Between each long float of a moored platform and the steel frame above it, something has to carry the float's lift and stop the float from rolling. From the float's axis, its HDPE skin has a radius of 225 mm, the frame's flat underside lies 237 mm up, and the frame member there is 60 mm wide along the float; a steel strap passes down on each side with its inner face 165 mm from the centre. The lift is 1.7 kN at each of four places per float, the float grows and shrinks lengthwise with temperature, everything is wet, and the yearly need is 480.

HDPE is the natural material, because it welds to the float's own skin and slides on steel. The piece is routed from 40 mm plate: a flat top, and below it a hollow of 225 mm radius that fits the crown.

It is 300 mm wide, which leaves 15 mm to the strap on each side. The wide flat top against the frame is what resists rolling. At the crown 12 mm of plate remains, and at the edges 69 mm. The lift spreads over 300 × 40 mm, so 1,700 / 12,000 = 0.14 MPa, which is little for HDPE. Being 40 mm thick under a 60 mm member, the saddle can slide 10 mm either way and stay under it.

The part in CadQuery (millimetres):

```python
"""Float saddle."""

import cadquery as cq

FLOAT_R = 225
SADDLE_RISE = 12
SADDLE_W = 300
SADDLE_T = 40
FLOAT_DROP = FLOAT_R + SADDLE_RISE


def crown_block(width, top):
    """About the float's axis: a plate that stands on its crown."""
    crown = cq.Workplane("XY").circle(FLOAT_R).extrude(SADDLE_T, both=True)
    return (
        cq.Workplane("XY")
        .box(width, top, SADDLE_T, centered=(True, False, True))
        .cut(crown)
    )


def make_float_saddle():
    """Spreads the lift over the crown and keeps the float from turning; it slides under the frame as the float grows."""
    return crown_block(SADDLE_W, FLOAT_DROP)


result = make_float_saddle()
```
